A frameless motor needs a housing that holds its stator round the tilt axis of a rate table and passes 8 N m of reaction into a bearing carrier. The carrier's flat outer face is the datum; its rim is 143.9 mm across, and six M4 threads lie on a 134 mm circle. The stator is 115 mm across and sits from 8 to 33 mm out from that face, bonded and clamped from the carrier's side by a loose ring. Its windings stand 6.5 mm out of each end, up to 109.4 mm across. The air gap to the rotor is 0.6 mm. A cover leaves a space 165 mm across and 57 mm deep. The room is heated, there is no fan, and we make 60 a year.

The 0.6 mm air gap asks for a stator that is true to the carrier. The locating lip, the stator's seat and its shoulder therefore all open toward the carrier, and are turned in one chucking. The lip is 144 mm, so it can sit at most 0.06 mm off centre on the 143.88 mm rim.

The material is 6061, which cuts well and leads the motor's heat to the carrier. The seat is 115.05 mm, which leaves a thin film for the bond. At its far end a shoulder of 111.4 mm stops the steel stack at 33 mm and still lets the windings through.

Outside, the barrel is 123 mm, a wall of 4 mm. A 5 mm flange, 150 mm across, takes the six M4 screws; their 7 mm heads stand 2 mm clear of the barrel. The housing ends 35.5 mm out, and the windings' far end stays open to the air.

The model, in FreeCAD:

```python
"""Stator housing. z runs outward along the tilt axis, and the carrier's outer face lies at z = 162."""

import math
import FreeCAD as App
import Part
from FreeCAD import Vector


def polar(radius, angle):
    return (radius * math.cos(math.radians(angle)), radius * math.sin(math.radians(angle)))


def bolt_circle(diameter, count, start=0):
    return [polar(diameter / 2, start + k * 360 / count) for k in range(count)]


CLEAR = {2: 2.4, 3: 3.4, 4: 4.5, 5: 5.5, 6: 6.6}  # ISO 273 medium
BOND = 0.05
LEAD_IN, EDGE = 0.5, 0.3
STATOR_D = 115
STACK = 25
STATOR_SEAT = STATOR_D + BOND
STATOR_SHOULDER = 111.4
ARM_OUT = 162
CUP_FLANGE = 144
CUP_TAPS = bolt_circle(134, 6)
EL_STACK = 170
HOUSING_D, HOUSING_FLANGE, HOUSING_FOOT = 123, 150, 5


def outline(section):
    """A turned piece's half section, given as (diameter, z, chamfer), as points (radius, 0, z)."""
    nodes, points = [Vector(node[0] / 2, 0, node[1]) for node in section], []
    for k, node in enumerate(section):
        ways = [(nodes[(k + side) % len(nodes)] - nodes[k]).normalize() for side in (-1, 1)]
        points += [nodes[k] + way * node[2] for way in ways] if len(node) > 2 else [nodes[k]]
    return points


def turn(section):
    points = outline(section)
    half = Part.Face(Part.makePolygon(points + [points[0]]))
    return half.revolve(Vector(0, 0, 0), Vector(0, 0, 1), 360)


def drilled(shape, points, z, d, depth):
    return shape.cut([Part.makeCylinder(d / 2, depth, Vector(x, y, z)) for x, y in points])


HOUSING_SECTION = [
    (CUP_FLANGE, ARM_OUT - 2.5, LEAD_IN), (HOUSING_FLANGE, ARM_OUT - 2.5, EDGE), (HOUSING_FLANGE, ARM_OUT + HOUSING_FOOT, LEAD_IN), (HOUSING_D, ARM_OUT + HOUSING_FOOT), (HOUSING_D, EL_STACK + STACK + 2.5, 1),
    (STATOR_SHOULDER, EL_STACK + STACK + 2.5, LEAD_IN), (STATOR_SHOULDER, EL_STACK + STACK, EDGE), (STATOR_SEAT, EL_STACK + STACK), (STATOR_SEAT, ARM_OUT, LEAD_IN), (CUP_FLANGE, ARM_OUT)]

housing = turn(HOUSING_SECTION)
housing = drilled(housing, CUP_TAPS, ARM_OUT, CLEAR[4], HOUSING_FOOT)

result = housing
Part.show(result)
```
